- Job: carry a piston's motion down to a glue valve's seat and close it.
- Datum: the piston's underside. The piston has an M3 thread 8 mm deep.
- Distances below the datum: an air O-ring, 4 x 1.5 mm, at 15 to 17 mm; a guide bush of 4.1 mm bore at 17 to 35 mm; a lip seal for a 4 mm rod at 35 to 38 mm.
- Below the lip seal, the rod stands in glue in a 6 mm bore.
- The seat's mouth is 87 mm below the datum: 3.5 mm across, with a 90 degree cone down to a 1.5 mm hole.
- The rod is fitted from above, through both seals.
- Stroke is 2 mm at 100 mm/s. Closing force reaches 195 N.
- Glue is at 3.5 bar; cleaning is with isopropyl alcohol.
- 300 a year.

Two seals run on this rod and glue surrounds its lower end. I use ground 4 mm bar in 303 stainless, so only the ends need turning.

The lower end is a 90 degree point to match the seat, cut to a 1 mm flat. Shut, that flat is 88.25 mm below the piston. Behind the point, a 15 degree taper 1.2 mm long grows from 3.36 mm to the full 4 mm. It opens the O-ring and lip seal gradually as the rod goes in.

At the top, an M3 stud 7 mm long has a 1.5 mm relief at its root, so the 4 mm shoulder sits flat on the piston.

About 52 mm stands unguided between bush and seat. Taken as pinned at both ends, its Euler load is 8.7 kN, far above 195 N.

The part in CadQuery (millimetres):

```python
"""Valve rod."""

import math
import cadquery as cq

RELIEF_W = 1.5
ROD_D = 4
SEAT_MOUTH = 3.5
SEAT_DEPTH = 36
ROD_TIP = 1
ROD_LEAD_L, ROD_LEAD_ANGLE = 1.2, 15  # ISO 3601-2 lead-in behind the rod's point, for the rod seal and the lip seal
ROD_LEAD_D = ROD_D - 2 * ROD_LEAD_L * math.tan(math.radians(ROD_LEAD_ANGLE))
PISTON_Z = 59
NOZZLE_STUD = 9
NOZZLE_SEAL_T = 1
ROD_STUD = 7
STUD_TOP = NOZZLE_STUD - NOZZLE_SEAL_T
SEAT_Z = STUD_TOP - SEAT_DEPTH


def turned(profile):
    """A body of revolution about z from (radius, z) corners."""
    return cq.Workplane("XZ").polyline(profile).close().revolve(360, (0, 0), (0, 1))


apex, r, tip = SEAT_Z - PISTON_Z - SEAT_MOUTH / 2, ROD_D / 2, ROD_TIP / 2  # its 90 degree point shuts in the seat's cone
lead = ROD_LEAD_D / 2
# it goes in from above, point first and greased
result = turned([(0, apex + tip), (tip, apex + tip), (lead, apex + lead), (r, apex + lead + ROD_LEAD_L), (r, 0), (1.15, 0), (1.15, RELIEF_W),
                 (1.5, RELIEF_W), (1.5, ROD_STUD - 0.4), (1.1, ROD_STUD), (0, ROD_STUD)])  # M3
```
